This block joins two beams of a small hanging robot and carries a third of its loaded weight, about 13 N at rest. We need 450 a year, for indoor use.

Zero is the axis of the hanging screw, at the height of the beams' tops. The beams are 20 × 20 mm with slots for M5 nuts. Their end centres lie 18.9 mm outward and 18.2 mm to either side, and from there they run inward at 30° to the radial line.

The customer's frame lies 24 mm up. An M5 × 40 screw goes up into it from below and needs 5 to 6 mm of thread in its nut. A lid rests 20.5 mm inward, 4.6 mm up, on one M3 screw. On one of the two beams a stop, up to 4.6 mm high, bears against the block 30 mm from the beam's end. One block in three also has a switch box against its outer face, 25 mm out.

The block has to set the angle between the beams and pass the hanging load straight up into the frame. I print it in ASA. It creeps under clamped screws, so they lose part of their grip: tighten all five M5 screws to 0.5 N m, which puts about 500 N or 15 MPa under each head, and again after a day and at each service. Where the frame covers the four beam screws, it leaves 14 mm above their heads, too little for an ordinary key: take the robot down to tighten them. It prints on its crown, so the faces that lie on the beams come out on top.

A 4.6 mm flange lies on both beams, with two M5 screws into each. An M5 × 10 then has 5.4 mm left for the slot nut. Below the flange a wedge fills the angle between the beams, and their ends butt against it.

The hanging screw's head sits in a 10 mm bore, 9.4 mm deep from below. That leaves 34.6 mm of plastic under the frame, and 5.4 mm of the 40 mm screw for its nut.

A lug 11 mm wide and 8 mm deep reaches inward with a threaded insert for the lid. Above the flange the flanks and the outer face lean in, and 13 mm bores let the beam screws' heads and a key through.

The model, in OpenSCAD:

```openscad
/* Corner block. Lies on two beams and fills the angle between their ends, which butt against it.
The origin is on the hanging screw's axis, 43 mm below the beams' tops; y points inward and z up. */

$fn = 96;

EPS = 0.01;
SHOULDER_R = 75;
M5_CLEAR = 5.5;
M3_INSERT_D = 4;
BEAM = 20;
BEAM_LENGTH = 180;
BEAM_Y = 2;
BEAM_Z = 33;
BEAM_TOP = BEAM_Z + BEAM / 2;
BEAM_BOTTOM = BEAM_Z - BEAM / 2;
BEAM_FRONT = BEAM_Y - BEAM / 2;
BEAM_BACK = BEAM_Y + BEAM / 2;
FLANGE = 4.6;
FLANGE_TOP = BEAM_TOP + FLANGE;
TOP_Z = 67;
SLIP = 0.4;
CORNER_END_X = 60;
CORNER_TIP_X = 91.2;
CORNER_FLANK_LEAN = 43;
CORNER_FACE_LEAN = 28;
CORNER_EDGE_R = 1.2;
CORNER_END_R = 2.5;
CORNER_SCREW_XS = [68, 85.5];
CORNER_BORE_D = 13;
MOUNT_R = 95.5;
MOUNT_BORE_D = 10;  // three M5 x 40 go up through the blocks into slot nuts in the user's frame
MOUNT_BORE_L = 9.4;
LID_SCREW_R = 75;
LUG_W = 11;  // carries the lid
LUG_H = 8;

// A point of the plan, turned about the centre line.
function turned(x, y, angle) =
    [x * cos(angle) - y * sin(angle), x * sin(angle) + y * cos(angle)];

// A point at the end of a beam, seen from the corner's mounting hole: x along the beam from its middle,
// y inward from a line 2 mm outside the beam's centre line.
function corner_point(x, y) = turned(x, y - SHOULDER_R, -60) + [0, MOUNT_R];

module corner_plan(points) {
    half = [for (p = points) corner_point(p[0], p[1])];
    polygon(concat(half, [for (i = [len(half) - 1 : -1 : 0]) [-half[i][0], half[i][1]]]));
}

LUG_Y = MOUNT_R - LID_SCREW_R;
tip = corner_point(CORNER_TIP_X, BEAM_FRONT);
end = BEAM_LENGTH / 2;
back = BEAM_BACK + SLIP / 2;

module foot() {
    corner_plan(concat(
        [[CORNER_TIP_X, BEAM_FRONT]],
        [for (a = [270 : -3.75 : 180])
            [CORNER_END_X + CORNER_END_R * (1 + cos(a)), BEAM_FRONT + CORNER_END_R * (1 + sin(a))]],
        [[CORNER_END_X, BEAM_BACK]]
    ));
}

module wedge() {
    corner_plan([[CORNER_TIP_X, BEAM_FRONT], [end, BEAM_FRONT], [end, back], [CORNER_END_X + 2, back]]);
}

// The leaning face and flanks and the top, with rounded edges; open to the back and below the foot.
module slopes() {
    hull()
        for (z = [BEAM_TOP - FLANGE, TOP_Z - CORNER_EDGE_R]) {
            flank = (z - FLANGE_TOP) * tan(CORNER_FLANK_LEAN) + CORNER_EDGE_R / cos(CORNER_FLANK_LEAN);
            face = (z - FLANGE_TOP) * tan(CORNER_FACE_LEAN) + CORNER_EDGE_R / cos(CORNER_FACE_LEAN);
            front_point = [tip[0] + (flank - face / 2) / cos(30), tip[1] + face];
            back_point = corner_point(CORNER_END_X - 20, BEAM_FRONT + flank);
            for (p = [front_point, back_point], s = [1, -1])
                translate([s * p[0], p[1], z])
                    sphere(r = CORNER_EDGE_R);
        }
}

module lug() {
    translate([0, 0, FLANGE_TOP - LUG_H])
        linear_extrude(height = LUG_H)
            hull()
                for (y = [0, LUG_Y])
                    translate([0, y])
                        circle(d = LUG_W);
}

difference() {
    union() {
        intersection() {
            translate([0, 0, BEAM_TOP])
                linear_extrude(height = TOP_Z - BEAM_TOP)
                    foot();
            slopes();
        }
        translate([0, 0, BEAM_BOTTOM])
            linear_extrude(height = BEAM + EPS)
                wedge();
        lug();
    }

    for (x = CORNER_SCREW_XS, s = [1, -1]) {
        p = corner_point(x, BEAM_Y);
        translate([s * p[0], p[1], FLANGE_TOP])
            cylinder(d = CORNER_BORE_D, h = TOP_Z);
        translate([s * p[0], p[1], BEAM_TOP - EPS])
            cylinder(d = M5_CLEAR, h = FLANGE + 2 * EPS);
    }

    translate([0, 0, BEAM_BOTTOM - EPS]) {
        cylinder(d = MOUNT_BORE_D, h = MOUNT_BORE_L + EPS);
        cylinder(d = M5_CLEAR, h = TOP_Z);
    }

    translate([0, LUG_Y, FLANGE_TOP - LUG_H - EPS])
        cylinder(d = M3_INSERT_D, h = LUG_H + 2 * EPS);
}
```
